This part closes the top and sides of a bench meat grinder and carries its controls and lifting handle.

Measured from the front edge, the centreline and the top surface:
- The base below is 206 mm wide and 340 mm long; its upper edge is 153 mm down. Strips welded inside its walls stand 10 mm above that edge and close the seam from inside.
- End panels, 203 mm wide over their flanges and with 7 mm top corners, stand inside both ends. Their M6 nuts are 14 and 326 mm back and 115 mm down, on both sides.
- The handle takes two M6 screws from below, 83 mm back and 48 mm either side of centre. A 4 mm steel strip, 186 mm long across the machine, backs them.
- The left side, seen from the front, carries, 77 mm down, a reversing switch 228 mm back (6 mm spindle, four M4 screws on a 36 mm square) and 16 mm push buttons 268 and 295 mm back. They work at 230 V.
- An M4 stud that earths the cover is welded inside the opposite wall, 270 mm back and 133 mm down.
- Lifting load 380 N at the handle.
- Drips of juice and fat; wiped daily.
- 3,000 a year.

One inverted U does the job: a top and two walls with no seam above the electrics. It is 1.5 mm 304 sheet, laser cut flat with all its holes and then bent twice.

The outside is 206 mm wide, flush with the base, and the walls stop 0.3 mm above the base's edge so that the two never fight for the same place. The bends have a 7 mm inside radius to follow the panels' corners. They begin 94.5 mm from the centreline, and the backing strip ends at 93. The strip therefore lies flat, yet brings the 380 N lift close to the walls instead of bulging the thin top between the screws.

Holes for the side bolts are 8 mm for M6, because two bends and a panel's flanges all add their scatter there. The handle's holes are 6.6 mm. The buttons get 16.2 mm holes, and the switch a 10 mm hole for its spindle and four of 4.5 mm.

The model, in CadQuery:

```python
"""Cover.

The origin is on the centreline at the front edge, 300 mm below the top surface.
x points forward, so places further back are negative; z points up. The controls are on the -y side.
"""

import cadquery as cq

T = 1.5  # sheet
LENGTH, WIDTH, HEIGHT, COVER_R = 340, 206, 300, 7
SEAM_Z = 147
SEAM_GAP = 0.3
BOLT_INSET = 14
BOLT_HIGH = 185
BOLT_XS = (BOLT_INSET - LENGTH, -BOLT_INSET)
SIDE_HOLE = 8
HANDLE_X = -83
HANDLE_SPAN = 96
SWITCH_AT, STOP_AT, START_AT = (-228, 223), (-295, 223), (-268, 223)
SWITCH_SCREWS = 36
BUTTON_D = 16


def rounded_block(width, top, r):
    """A block up from the seam, its two long top edges rounded."""
    z0 = SEAM_Z + SEAM_GAP
    return (
        cq.Workplane("XY", origin=(-LENGTH, 0, z0))
        .box(LENGTH, width, top - z0, centered=(False, True, False))
        .faces(">Z")
        .edges("|X")
        .fillet(r)
    )


cover = rounded_block(WIDTH, HEIGHT, COVER_R + T).cut(
    rounded_block(WIDTH - 2 * T, HEIGHT - T, COVER_R)
)

bolt_holes = (
    cq.Workplane("XZ")
    .pushPoints([(x, BOLT_HIGH) for x in BOLT_XS])
    .circle(SIDE_HOLE / 2)
    .extrude(WIDTH, both=True)
)

button_holes = (
    cq.Workplane("XZ")
    .pushPoints([STOP_AT, START_AT])
    .circle(BUTTON_D / 2 + 0.1)
    .extrude(WIDTH)
)
switch_holes = (
    cq.Workplane("XZ")
    .center(*SWITCH_AT)
    .circle(10 / 2)
    .rarray(SWITCH_SCREWS, SWITCH_SCREWS, 2, 2)
    .circle(4.5 / 2)
    .extrude(WIDTH)
)

handle_holes = (
    cq.Workplane("XY", origin=(0, 0, HEIGHT - T))
    .pushPoints([(HANDLE_X, -HANDLE_SPAN / 2), (HANDLE_X, HANDLE_SPAN / 2)])
    .circle(6.6 / 2)
    .extrude(T)
)

result = cover.cut(bolt_holes).cut(button_holes).cut(switch_holes).cut(handle_holes)
```
